- Carries six nylon tufts, each 5 mm thick and 100 mm long, that sweep dirt inward under a floor robot.
- Heights are from the floor; the axis is upright.
- Motor shaft: 6 mm, from above, ending at 29. A flat, 5.5 mm across, runs from 29 to 41.
- The motor's 12 mm boss ends at 44, and its bracket is at 48.
- The tuft tips must reach a radius of about 100 mm and press on the carpet.
- Keep the underside at least 15 mm up, to clear door sills.
- 100 rpm, 0.35 N m in work, 1.2 N m when jammed.
- Hair and dust. The hub must come off for replacement.
- 400 a year.

A jam puts 1.2 N m on a 6 mm shaft, which is 400 N at its surface. That calls for a metal thread, so I turn the hub from 6061 aluminium and paint it black.

The neck is 18 mm across. Its 6 mm wall gives a 6 mm long M4 set screw nearly its full length of thread, and the screw bears on the flat at 37 mm. The top is at 42 mm, 2 mm under the motor's boss.

The body is 36 mm across and starts 18 mm above the floor, with a sloped lower edge for sills.

Six 5 mm holes slope down at 20 degrees and hold the tufts 10.6 mm deep in glue. A straight 100 mm tuft would then end about 7 mm below floor level at 102 mm radius, so the carpet bends it and it presses. At their roots the holes keep at least 3 mm of metal between them.

The model, in CadQuery:

```python
"""Brush hub."""

import cadquery as cq

TUFTS = 6
TUFT_DROOP = 20

BRUSH_HUB_PROFILE = [(30, 18), (36, 20), (36, 31), (34, 32), (18, 32), (18, 41.5), (17, 42)]    # it passes over a sill of 15
BRUSH_SCREW_Z, TUFT_ROOT = 37, (8, 27.5)


def turned(*profile):
    """A solid of revolution about z through (diameter, z) corners."""
    return (
        cq.Workplane("XZ")
        .polyline([(d / 2, z) for d, z in profile])
        .close()
        .revolve(360, (0, 0, 0), (0, 1, 0))
    )


def make_brush_hub():
    hub = turned((6, BRUSH_HUB_PROFILE[0][1]), *BRUSH_HUB_PROFILE, (6, BRUSH_HUB_PROFILE[-1][1]))
    tuft = (
        cq.Workplane("XY", origin=(TUFT_ROOT[0], 0, TUFT_ROOT[1]))
        .transformed(rotate=(0, 90 + TUFT_DROOP, 0))
        .circle(5 / 2)
        .extrude(15)
    )
    for k in range(TUFTS):
        hub = hub.cut(tuft.rotate((0, 0, 0), (0, 0, 1), 360 * k / TUFTS))
    screw = cq.Workplane("YZ", origin=(0, 0, BRUSH_SCREW_Z)).circle(4 / 2).extrude(10)
    return hub.cut(screw)


result = make_brush_hub()
```
